A walking toy's two legs are driven from the ends of one short shaft, exactly half a turn apart. Positions count from its middle. A nylon clutch collar is pressed on between 3.5 and 6.8 mm, and a nylon eccentric at each end from 7.4 to 11.6 mm. Their bores will be moulded to suit the shaft, and an assembler must not be able to fit the eccentrics at a wrong angle. Between them a gear with a 3.62 mm round bore and a spring of 3.6 mm inside diameter must slip over the shaft and turn free. Clips to DIN 6799, size 2.3 and 0.6 mm thick, have their outer faces at ±7.4 mm and hold 12.5 N of spring force. The shaft turns at 81 rpm in a greased gearbox indoors and carries up to 0.12 N m. Plan for 100,000 a year.

Torque must pass from steel to nylon without slip. Hexagon bar, 3 mm across flats, does this with no machining along its length. Its corners measure 3.46 mm and clear both the gear's bore and the spring.

The bar is free-cutting steel, sawn and faced to 23 mm so that it ends 0.1 mm inside the eccentrics. Each end is turned: a chamfer leads the pressed pieces on, and a groove 0.65 mm wide and 2.3 mm in diameter takes the clip. That groove is the weakest section. At 0.12 N m it sees 120 / (π x 2.3³ / 16) = 50 MPa of shear, which this steel bears easily.

A plain hexagon would let an eccentric go on in six positions. One corner is therefore milled off from each groove to the end, 1.2 mm from the axis. Both flats lie on the same side and are cut in one set-up, so their angle agrees. Zinc plating keeps rust away.

CAD program (CadQuery, mm):

```python
"""Crank shaft."""

import math
import cadquery as cq

SHAFT_AF = 3
SHAFT_L = 23
KEY_FLAT_X = 1.2  # one corner of the hexagon is milled off at both ends, so the eccentrics go on only half a turn apart
CLIP_X = 7.4
GROOVE_D = 2.3
GROOVE_W = 0.65
SHAFT_CHAMFER = 0.5

shaft = (
    cq.Workplane("XY")
    .polygon(6, 2 * SHAFT_AF / math.sqrt(3))
    .extrude(SHAFT_L / 2, both=True)
)

# a chamfer and a clip's groove at each end
end, r = SHAFT_L / 2, SHAFT_AF / math.sqrt(3) - SHAFT_CHAMFER
turned = (
    cq.Workplane("XZ")
    .polyline([(r, end), (r + 1, end - 1), (r + 1, end)])
    .close()
    .moveTo(GROOVE_D / 2 + 0.5, CLIP_X - GROOVE_W / 2)
    .rect(1, GROOVE_W)
    .revolve(360, (0, 0, 0), (0, 1, 0))
    .mirror("XY", union=True)
)

# from each groove to the end
key_flats = (
    cq.Workplane("YZ")
    .workplane(offset=KEY_FLAT_X)
    .rarray(1, SHAFT_L, 1, 2)
    .rect(SHAFT_AF, SHAFT_L - 2 * CLIP_X + GROOVE_W)
    .extrude(1)
)

result = shaft.cut(turned).cut(key_flats)
```
